- Job: the pointed front end of a jet-styled toy quadcopter that children handle. It must not end in a needle point.
- Datum: the centre of the joint with the fuselage. The joint plane leans 12° forward at the top, and the cone's axis is square to it, so it droops.
- Fuselage at the joint: about 21 mm across outside; the opening is about 19.5 wide and 18.8 high. A screw post leaves 9 mm of depth behind the joint.
- Two upright fuselage ribs, 0.9 thick and 6 wide, reach into the opening. The lower one is 5 mm aft of the datum with its tip 7 mm below it. The upper one is 3 mm aft with its tip 9.1 mm above.
- The cone is lowered onto the bottom rib along the joint plane, and a dab of cement on that rib keeps it; the upper rib comes down afterwards.
- Light weight counts, as it sits far forward.
- Needed: 60,000 a year.

Apart from the dab of cement, two ribs and an opening are all there is to hold the cone, so it gets a neck 7 mm long that enters the fuselage. A slot across the top and bottom of the neck takes each rib and stops the cone from pulling forward. The lower slot has 0.3 mm more room at its aft side, because the neck moves aft as it drops along the leaning joint. The neck is thicker above and below, which leaves about 1.1 mm under each slot.

The cone is 36.4 mm long and 21.4 mm wide at its base, with a blunted tip. It is hollow to save weight, with sides about 1.2 mm thick over the middle of its length.

It is moulded in ABS and parted on its upright middle plane, with a slide from behind for the hollow. The slots widen from that plane by 1°, so they release sideways with the two halves.

CAD program (CadQuery, mm):

```python
"""Nose cone, drawn with its axis level along y and its tip toward -y. Its origin is the datum, less a gap of 0.05 at the joint.
NOSE_Y, NOSE_Z and NECK_RIBS are in the aircraft's coordinates, where the datum is y -103, z 58; NOSE_PLACE tilts the cone into them."""

import math
from itertools import pairwise
import cadquery as cq

RIB = 0.9
DRAFT = 1.5
PLAY = 0.15
NOSE_Y, NOSE_Z, NOSE_DROOP = -103, 58, 12
NECK_L, NECK_RIBS = 7, [(-98, 51), (-100, 67.1)]  # y, tip of the lower and of the upper shell's rib


def tan(degrees):
    return math.tan(math.radians(degrees))


def row_at(rows, y):
    """The row at y, on curves that pass through the given rows and never overshoot them."""
    rates = [[(v - u) / (b[0] - a[0]) for u, v in zip(a, b)] for a, b in pairwise(rows)]
    slopes = [rates[0], *([2 * p * q / (p + q) if p * q > 0 else 0 for p, q in zip(a, b)] for a, b in pairwise(rates)), rates[-1]]
    k = max([0] + [i for i in range(len(rows) - 1) if rows[i][0] <= y])
    h = rows[k + 1][0] - rows[k][0]
    t = (y - rows[k][0]) / h
    return [(1 + 2 * t) * (1 - t) ** 2 * a + t * (1 - t) ** 2 * h * p + t * t * (3 - 2 * t) * b + t * t * (t - 1) * h * q
            for a, b, p, q in zip(rows[k], rows[k + 1], slopes[k], slopes[k + 1])]


def arch(w, foot, crown, full):
    """Poles (x, z) of a round-topped section that leaves its feet with draft."""
    rise, h = 0.8 + 0.2 * full, crown - foot
    half = [(w, foot), (w - rise * abs(h) * tan(DRAFT), foot + rise * h), (w * (0.35 + 0.55 * full), foot + h * (1.6 - rise / 2))]
    return half + [(-x, z) for x, z in half[::-1]]


NOSE_PLACE = cq.Location((0, NOSE_Y - 0.05, NOSE_Z), (1, 0, 0), NOSE_DROOP)
CONE = [(-36.4, 0.5, -0.9, -0.4, -1.4, 0), (-35.6, 1.4, -0.9, 0.5, -2.3, 0), (-32.5, 3, -1, 2.1, -3.8, 0), (-25.5, 5.5, -1.4, 4.9, -6, 0),
        (-13.5, 8.6, -2.4, 8.3, -8.6, 0.08), (0, 10.7, -4, 10.9, -10.3, 0.15)]
NECK = [(-1, 9.2, -3.6, 9.2, -8.8, 0.15), (NECK_L + 0.5, 9.1, -3.6, 9.1, -8.7, 0.15)]
CONE_HOLLOW = [(-32.5, 1.7, -1, 0.8, -2.5, 0), (-25.5, 4.3, -1.4, 3.7, -4.8, 0), (-13.5, 7.3, -2.4, 6.5, -6.2, 0.1), (-3, 7.8, -3, 6.9, -6.5, 0.14),
               (NECK_L + 1, 8, -3.3, 7.1, -6.7, 0.15)]


def cone_body(rows, count, crowd=1.0):
    """A loft through closed sections, which crowd toward the tip."""
    wires = []
    for k in range(count):
        y, w, mid, top, bottom, full = row_at(rows, rows[0][0] + (rows[-1][0] - rows[0][0]) * (k / (count - 1)) ** crowd)
        wires.append(cq.Wire.assembleEdges(
            [cq.Edge.makeBezier([cq.Vector(x, y, z) for x, z in arch(w, mid, end, full)]) for end in (top, bottom)]))
    return cq.Workplane(obj=cq.Solid.makeLoft(wires))


def waisted(y0, y1, z0, z1):
    """A bar along x whose faces each lean outward by 1 degree from the middle plane."""
    dy, dz, lean = y1 - y0, z1 - z0, 2 * 12 * tan(1)
    return (
        cq.Workplane("YZ", origin=(-12, (y0 + y1) / 2, (z0 + z1) / 2))
        .rect(dy + lean, dz + lean)
        .workplane(offset=12)
        .rect(dy, dz)
        .workplane(offset=12)
        .rect(dy + lean, dz + lean)
        .loft(ruled=True)
    )


def cone_outside():
    (low_y, low), (high_y, high) = NECK_RIBS
    cone = (
        cone_body(CONE, 16, 1.4)
        .cut(waisted(-0.02, 5, -15, 15))
        .union(cone_body(NECK, 2))
        .cut(waisted(NECK_L, 12, -15, 15))
    )
    # A rib of each shell stands in a slot of the neck
    top = waisted(high_y - RIB / 2 - PLAY, high_y + RIB / 2 + PLAY, high - PLAY, 75)
    bottom = waisted(low_y - RIB / 2 - PLAY, low_y + RIB / 2 + 3 * PLAY, 40, low + PLAY)
    for slot in (top, bottom):
        cone = cone.cut(cq.Workplane(obj=slot.val().moved(NOSE_PLACE.inverse)))
    return cone


result = cone_outside().cut(cone_body(CONE_HOLLOW, 12))
```
